To lower a hydraulic jack, the user backs this screw off a ball and lets oil return to the reservoir. Depths run inwards along the valve axis from the face of the boss.

- Hole in the base: 12 mm bore to 11.5 mm, M10 × 1.5 to 25 mm, its 8.5 mm tap drill to 27.5 mm, then 6.8 mm to 31 mm.
- A 6 mm ball closes a 4.2 mm throat; its centre is then 29.6 mm deep.
- The return passage, 4 mm, crosses the hole at 22 mm.
- Worst oil pressure behind the ball is 99 MPa, a push of 1.4 kN.
- No oil may leak out along the screw during the first turn of opening.
- It is turned by a tube, 22.2 mm outside and 17.6 mm inside, whose end has two opposite slots 4 mm wide and 6 mm deep.
- Used outdoors; 50,000 a year.

The screw must press a ball home, seal its own stem and take the slotted tube. It is 23MnB4 bolt steel, cold headed in two blows with a rolled M10 thread. Only the seal groove and the cross hole are cut.

The tip is 6 mm across, so oil can pass it in the 8.5 mm tap-drill hole, and carries 1,400/28.3 = 49 MPa. A 120° cone in its end centres the ball.

The groove is 9.6 mm across in the 12 mm bore. That leaves 1.2 mm for a 1.5 mm O-ring cord, a 20% squeeze. It sits 4.7 mm deep, so one turn out still leaves the ring inside the bore.

The 11.85 mm head fits inside the tube. A 2.97 mm hole through it grips a 3 mm dowel, 22 mm long, whose ends engage the tube's slots.

The part in FreeCAD (millimetres):

```python
"""Release screw."""

from math import radians, sin, sqrt, tan
import FreeCAD as App
import Part
from FreeCAD import Vector

LARGE_BALL = 6
CAGE_D = 6.8
THROAT_D = 4.2
RELEASE_BORE, RELEASE_LAND, RELEASE_THREAD, RELEASE_DEPTH = 12, 11.5, 10, 31
VALVE_TAP = 25
POINT = tan(radians(31))
SMALL_PIN = 3
PIN_SEAT = SMALL_PIN - 0.03
RELEASE_HEAD = 9.5
CROSS_PIN_Z = -6
RING_GROOVE = 2.15
RELEASE_RING_Z = 4.7


def seated(ball, bore, throat):
    """How far past the end of a drilled bore a ball's centre lies, when it sits on the throat."""
    return (bore - throat) / 2 * POINT - sqrt(ball**2 - throat**2) / 2


RELEASE_BALL_Z = RELEASE_DEPTH + seated(LARGE_BALL, CAGE_D, THROAT_D)


def half_section(profile):
    """The sketch of a round piece from its (diameter, z) corners."""
    points = [Vector(d / 2, 0, z) for d, z in profile]
    return Part.Face(Part.makePolygon(points + points[:1]))


def with_seal_groove(d, z):
    return [(d - 0.15, z - RING_GROOVE / 2), (d - 2.4, z - RING_GROOVE / 2), (d - 2.4, z + RING_GROOVE / 2), (d - 0.15, z + RING_GROOVE / 2)]


RELEASE_RUN = RELEASE_LAND - 1.5
RELEASE_NEST = RELEASE_BALL_Z - LARGE_BALL / 2 / sin(radians(60))  # the tip holds the ball in a cone of 120 degrees
RELEASE_TIP = RELEASE_NEST + 2 * tan(radians(30))
RELEASE_SCREW = [(RELEASE_BORE - 1.75, -RELEASE_HEAD), (RELEASE_BORE - 0.15, 0.8 - RELEASE_HEAD), *with_seal_groove(RELEASE_BORE, RELEASE_RING_Z), (RELEASE_BORE - 0.15, RELEASE_RUN - 3), (RELEASE_THREAD, RELEASE_RUN - 2),
                 (RELEASE_THREAD, VALVE_TAP - 3), (LARGE_BALL, VALVE_TAP - 1), (LARGE_BALL, RELEASE_TIP), (4, RELEASE_TIP), (0, RELEASE_NEST)]

screw = half_section([(0, -RELEASE_HEAD), *RELEASE_SCREW]).revolve(Vector(0, 0, 0), Vector(0, 0, 1), 360)
cross_pin = Part.makeCylinder(PIN_SEAT / 2, 2 * RELEASE_BORE, Vector(-RELEASE_BORE, 0, CROSS_PIN_Z), Vector(1, 0, 0))

result = screw.cut(cross_pin)
Part.show(result)
```
